If a limit switch fails, a carriage that runs along the back of a steel beam must still be stopped. The piece wanted holds the buffer at one end of the carriage's travel.

- It stands on the beam's flat, vertical back, which is 20 mm thick.
- The buffer is 40 mm in diameter with an M8 stud 14 mm long. Its axis runs along the beam, 51 mm out from the back.
- The edge of the carriage's plate strikes it between 49 and 73.5 mm out.
- The teeth of a rack end 51 mm below the buffer's axis, and guide blocks pass 40 mm above it.
- At one end of the travel, the carriage's gearbox juts 41 mm past that edge, further than the buffer's height of 30 mm. It passes over buffer and piece, 73.5 mm out.
- The carriage's rails lie in a bed that takes up 3 mm of bow in the beam either way, so plate and gearbox may run 3 mm nearer to the back or farther from it.
- 1,000 kg arrives at 0.3 m/s. Take 15 kN on the buffer; this estimate has yet to be tested.
- It may not yield. Eight a year.

A flat plate on edge to the beam puts its broad face square to the buffer, and can be welded straight on. It is laser-cut from S355 and tapped M8.

The blow bends it about its thickness. The carriage touches only the outer part of the buffer, from 49 to 68 mm out, or from 52 mm where the bed is thickest, so the force acts at most about 60 mm out: 15,000 x 60 over 70 x 20² / 6 mm³ gives 193 MPa at the weld. That is a little over half the yield strength, so 20 mm is enough, and it also takes the whole stud.

The height of 70 mm uses most of the space, leaving 16 mm to the rack and 5 mm to the blocks. The plate reaches 68 mm out, which backs the buffer's full diameter with its axis 48 mm out. With the axis at the brief's 51 mm, buffer and plate would reach 71 mm. That is too far: where the bed is thinnest the gearbox passes at 70.5 mm, and would strike them before the carriage's edge meets the buffer. The reach of 68 mm leaves 2.5 mm at worst. The lead engineer is asked to put the 48 mm into the brief.

The model, in FreeCAD:

```python
"""Carriage stop, drawn lying flat: x = 0 is the beam's back, y points up and z runs along the beam."""

import FreeCAD as App
import Part
from FreeCAD import Vector

Y_STOP = (68, 70)  # reach, height; the gearbox may pass 70.5 out
Y_STOP_T = 20
Y_BUFFER_OUT = 48  # the buffer ends level with the plate

plate = Part.makeBox(Y_STOP[0], Y_STOP[1], Y_STOP_T, Vector(0, -Y_STOP[1] / 2, -Y_STOP_T / 2))
hole = Part.makeCylinder(8 / 2, Y_STOP_T + 2, Vector(Y_BUFFER_OUT, 0, -Y_STOP_T / 2 - 1))

result = plate.cut(hole)
Part.show(result)
```
